Sets of three slender pins raise a wafer off its seat so that a transfer blade can slip under it; a machine has two sets, which makes 360 pins a year. Each pin stands on a carrier with an M3 thread 6 mm deep and, taking the carrier's top face as datum, passes 3.5 mm holes up to the wafer's seat at 50 mm; at rest it must stay below that seat, and the carrier then rises by 30 mm. The pins work in vacuum with traces of fluorine at up to 100 °C, touch the wafer's back, and could see the lifter's full 150 N on one pin if a wafer sticks.

A pin has to be thin, straight and gentle to silicon. I turn it from 316L stainless, which stands the heat and the traces of fluorine.

- **Length:** 49.5 mm above the carrier. At rest the tip lies 0.5 mm under the seat, and raised it stands 29.5 mm above it.
- **Diameter:** 3 mm leaves 0.25 mm all round in the holes. As a column fixed at its foot, it buckles at about 770 N, five times the worst load.
- **Tip:** a 1 mm radius leaves a small flat and no sharp edge against the wafer.
- **Foot:** an M3 thread 6 mm long, cut on the same diameter, so the pin is turned from 3 mm bar and a single one can be replaced.

The model, in OpenSCAD:

```openscad
// Lift pin.

$fn = 96;

CHUCK_Z = 63;
LIFTER_TOP = 44;
PIN_STROKE = 30;

SPIDER_TOP = LIFTER_TOP - PIN_STROKE - 1;

length = CHUCK_Z - 0.5 - SPIDER_TOP;
radius = 1.5;
tip_fillet = 1;

// Points of an arc about center, from angle a0 to a1
function arc(center, r, a0, a1, steps = 24) =
    [for (i = [0:steps])
        let (a = a0 + (a1 - a0) * i / steps)
        center + r * [cos(a), sin(a)]];

rotate_extrude()
    polygon(concat(
        [[0, -6], [1.1, -6], [radius, -5.6]],  // its foot is threaded M3
        arc([radius - tip_fillet, length - tip_fillet], tip_fillet, 0, 90),
        [[0, length]]
    ));
```
